Clear refillable bottle for a hand-held upholstery sprayer, hung by its neck in front of the user's fingers. It should hold 300 ml or more of water with mild detergent and show the level. 50,000 a year.

Datum: the surface it stands on, z up on its axis.
- A collar turns on the neck from z 151.5. Its thread is right-hand, 34.9 mm at the root and 32.5 mm at the crest, pitch 4.23 mm, and ends at 158.2.
- The rim is pulled into a soft gasket, 24.4 to 32.2 mm across, whose free face is at 161.5.
- A pickup 19.8 mm across on a soft tube passes through the mouth.
- Stay within 68 mm diameter, or the fingers lose their room.

PET is clear and tough, and blow moulding makes the body, neck and thread together from a tube. The wall is 0.9 mm.

At 61 mm across, the straight part holds about 290 ml, and the shoulder and neck bring it to roughly 370 ml. That leaves the fingers more than the room they need.

The neck is a 35-400 finish, 34.6 mm over the thread, which overlaps the collar's by 1.05 mm a side. The thread has 1.25 turns with 30° lead-ins, so that a crooked start finds its way. The mouth turns inward to a 27.6 mm bore. This makes a 2.3 mm wide rim from a thin wall, and the pickup still passes. At 161.8 the rim presses 0.3 mm into the gasket.

The mould's two halves can't release a round hollow in the base. It is arched along their pull instead, 1.5 mm high, and the bottle stands on two strips.

The model, in CadQuery:

```python
"""Bottle."""

import math
import cadquery as cq

BOTTLE_R, BOTTLE_WALL, SHOULDER, RIM_Z, RIM_BORE, THROAT_D = 30.4, 0.9, (109.5, 139.5), 161.8, 27.6, 31
PUSH_UP, PUSH_UP_R = 1.5, 90  # two mould halves release no round push-up: the base is arched along their pull
NECK_T, NECK_E, PITCH, THREAD_Z, CREST_W, FLANK, LEAD_IN = 34.6, 32.2, 4.23, 154.8, 1, 30, 30  # the last two in degrees


def polar(r, angle):
    return r * math.cos(math.radians(angle)), r * math.sin(math.radians(angle))


def thread(root, crest, z, first, last, width=CREST_W):
    """A coarse right-hand thread between two radii, from turn first to turn last; turn 0 is at height z. Both ends run out as lead-ins."""
    way = 1 if crest > root else -1
    foot = root - 0.3 * way
    spread = width / 2 + abs(crest - foot) * math.tan(math.radians(FLANK))
    helix = cq.Wire.makeHelix(PITCH, PITCH * (last - first), root)
    ridge = (
        cq.Workplane("XZ")
        .polyline([(foot, -spread), (crest, -width / 2), (crest, width / 2), (foot, spread)])
        .close()
        .sweep(helix, isFrenet=True)
    )
    for turn, inward in ((0, 1), (last - first, -1)):
        corners = [
            (root - 0.1 * way, -3),
            ((root + crest) / 2, (LEAD_IN - 3) / 2),
            (crest + 0.1 * way, LEAD_IN),
            (crest + 3 * way, LEAD_IN),
            (crest + 3 * way, -3),
        ]
        a, middle, b, *rest = [polar(r, 360 * turn + inward * angle) for r, angle in corners]
        lead_in = (
            cq.Workplane("XY", origin=(0, 0, PITCH * (turn + inward * LEAD_IN / 720)))
            .moveTo(*a)
            .threePointArc(middle, b)
            .polyline(rest, includeCurrent=True)
            .close()
            .extrude(PITCH / 2, both=True)
        )
        ridge = ridge.cut(lead_in)
    return ridge.rotate((0, 0, 0), (0, 0, 1), 360 * first).translate((0, 0, z + PITCH * first))


def bottle_form(inset=0):
    """The outside or the inside, with the blown tube that is trimmed off at the rim."""
    r, throat, neck, mouth_r, top = BOTTLE_R - inset, THROAT_D / 2 - inset, NECK_E / 2 - inset, RIM_BORE / 2 + BOTTLE_WALL - inset, RIM_Z + 15
    neck_ring = [(throat, 143), (16.3, 144.35), (neck, 145.8)] if inset else [(throat, 143), (19.6, 143.7), (19.6, 144.9), (neck, 145.8)]
    shoulder_end = (throat, SHOULDER[1] - inset / 2)
    outline = (
        cq.Workplane("XY")
        .moveTo(0, inset)
        .lineTo(r, inset)
        .lineTo(r, SHOULDER[0])
        .tangentArcPoint(shoulder_end, relative=False)
        .polyline(
            [*neck_ring, (neck, 148), (neck + 1.2, 149), (neck + 1.2, 150.3), (neck, 151.2),
             (neck, RIM_Z - inset), (mouth_r, RIM_Z - inset), (mouth_r, top), (0, top)],
            includeCurrent=True,
        )
        .close()
    )
    profile = (
        cq.Sketch()
        .face(outline.val())
        .vertices(cq.selectors.NearestToPointSelector((r, inset, 0)))
        .fillet(8 - inset)
        .reset()
        .vertices(cq.selectors.NearestToPointSelector((*shoulder_end, 0)))
        .fillet(2 + inset)
        .reset()
    )
    push_up = (
        cq.Workplane("XZ")
        .center(0, PUSH_UP - PUSH_UP_R)
        .circle(PUSH_UP_R + inset)
        .extrude(BOTTLE_R, both=True)
    )
    return (
        cq.Workplane("XZ")
        .placeSketch(profile)
        .revolve(360, (0, 0, 0), (0, 1, 0))
        .cut(push_up)
        .union(thread(neck, NECK_T / 2 - inset - 0.3 * bool(inset), THREAD_Z, -0.15, 1.1, CREST_W - 0.6 * inset))
    )


def make_bottle():
    """Blown from a tube of extrusion-grade PET, not stretched from a preform; the neck is as thin as the wall."""
    trimmings = cq.Workplane("XY", origin=(0, 0, RIM_Z)).circle(BOTTLE_R).extrude(20)
    return bottle_form().cut(bottle_form(BOTTLE_WALL)).cut(trimmings)


result = make_bottle()
```
